On a garden robot's vertical axis, a cable chain of 37 x 20 mm runs down behind a 20 x 20 mm slotted extrusion, and three of these keep it in line; the lowest also holds its end. With the middle of the extrusion's rear face as datum, the chain's middle lies 29.5 mm to one side and its outer face 27.5 mm back, and the end is fixed through that outer face by two M5 bolts 20 mm apart. The chain's loop always rolls above the three guides; for fitting and repair the chain must be free to lift out of them toward the front, where carriage parts pass up to 1.5 mm behind the datum face from 40 mm sideways on, and a motor cover fills the room from 63 mm on; a snag can pull with 115 N along the axis, and 3,000 a year go outdoors.

A hook open toward the front meets all of this. From a foot on the extrusion, a wall runs back beside the chain, crosses behind it and returns in a 9 mm lip on the far side. The lip stays 17 mm clear of the passing carriage parts.

The channel is 37.8 mm wide, 0.8 mm more than the chain. One moulded shape in ASA serves all three places: a slot behind the chain takes the end bolts on the lowest and stays empty on the others.

Walls are 4.4 mm thick and 37 mm high. A snag of 115 N acts 27.5 mm from the extrusion and bends the side wall in its own plane: 3,160 / (4.4 x 37² / 6) = 3.15 MPa. It also acts 21 mm beside that wall and twists it: 115 x 21 / (37 x 4.4² / 3) = 10 MPa, which ASA bears. Two M5 screws, 20 mm apart, hold the foot in the extrusion's slot. Faces have 1° of draft, and the outer corners are rounded.

The model, in build123d:

```python
"""Z chain guide."""

from functools import cache
from math import radians, tan
from build123d import *

CELL = 20
PLATE = 5
M5_CLEAR = 5.5
DRAFT = 1
BEARING_W = 5
SHIM_T = 1
HUB = BEARING_W + SHIM_T / 2  # from the wheel's middle to a bearing's face
SPACER_L = 6
BEAM_Y = 1.5 * CELL + PLATE + CELL / 2
SLIDE_FRONT = BEAM_Y + HUB + SPACER_L
SLIDE_BACK = SLIDE_FRONT + PLATE
MAST_AT = -32
MAST_Y = SLIDE_BACK + SPACER_L + HUB
MAST_BACK = MAST_Y + CELL / 2
CHAIN_W = 37
CHAIN_H = 20
CHAIN_HOLES = 20
Z_CHAIN_AT = -2.5
Z_CHAIN_R = 31
Z_CHAIN_BLOCK = 8
Z_CHAIN_FRONT = SLIDE_FRONT - Z_CHAIN_BLOCK - CHAIN_H / 2
GUIDE_H = 37
GUIDE_LIP = 9
GUIDE_T = 4.4
GUIDE_DEEP = Z_CHAIN_FRONT + 2 * Z_CHAIN_R + CHAIN_H / 2 - MAST_BACK
FROM_BASE = (Align.CENTER, Align.CENTER, Align.MIN)


def row(middle, count, pitch=CELL):
    return [middle + (k - (count - 1) / 2) * pitch for k in range(count)]


def lean(height, angle=DRAFT):
    return height * tan(radians(angle))


def panel(x0, x1, y0, y1, radius=0):
    """A rectangle between limits, as a sketch."""
    with BuildSketch(mode=Mode.PRIVATE) as sketch:
        with Locations(((x0 + x1) / 2, (y0 + y1) / 2)):
            Rectangle(abs(x1 - x0), abs(y1 - y0))
        if radius:
            fillet(sketch.vertices(), radius)
    return sketch.sketch


GUIDE_MIDDLE = Z_CHAIN_AT - MAST_AT
GUIDE_NEAR, GUIDE_FAR = row(GUIDE_MIDDLE, 2, CHAIN_W + 0.8)
GUIDE_INSIDE = [(GUIDE_NEAR - lean(GUIDE_DEEP), 0), (GUIDE_NEAR, GUIDE_DEEP), (GUIDE_FAR, GUIDE_DEEP), (GUIDE_FAR + lean(GUIDE_LIP), GUIDE_DEEP - GUIDE_LIP)]


@cache
def make_z_chain_guide():
    """Hooks round the Z chain's back run; the lowest one takes the chain's end in its slot.
    The foot lies on z = 0, the extrusion's rear face; z points to the rear, and y runs along the extrusion."""
    t, top = GUIDE_T, GUIDE_DEEP + GUIDE_T
    outside = [(GUIDE_FAR + t + lean(GUIDE_LIP), GUIDE_DEEP - GUIDE_LIP), (GUIDE_FAR + t - lean(t), top), (GUIDE_NEAR - t, top), (GUIDE_NEAR - t - lean(GUIDE_DEEP), t), (lean(t) - CELL / 2, t), (-CELL / 2, 0)]
    with BuildPart() as guide:
        with BuildSketch(Plane.XZ) as section:
            Polygon(*GUIDE_INSIDE, *outside, align=None)
            fillet(section.vertices().group_by(Axis.Y)[-1], t)
        extrude(amount=GUIDE_H / 2, both=True)
        extrude(panel(-CELL, 2 * GUIDE_MIDDLE, -GUIDE_H / 2, GUIDE_H / 2), amount=top, taper=DRAFT, mode=Mode.INTERSECT)
        with GridLocations(0, CELL, 1, 2):
            Cone(M5_CLEAR / 2, M5_CLEAR / 2 + lean(t), t, align=FROM_BASE, mode=Mode.SUBTRACT)
        with BuildSketch(Plane.XY.offset(top)), Locations((GUIDE_MIDDLE, 0)):
            SlotCenterToCenter(CHAIN_HOLES, M5_CLEAR + 2 * lean(t))
        extrude(amount=-t, taper=DRAFT, mode=Mode.SUBTRACT)
    return guide.part


result = make_z_chain_guide()
```
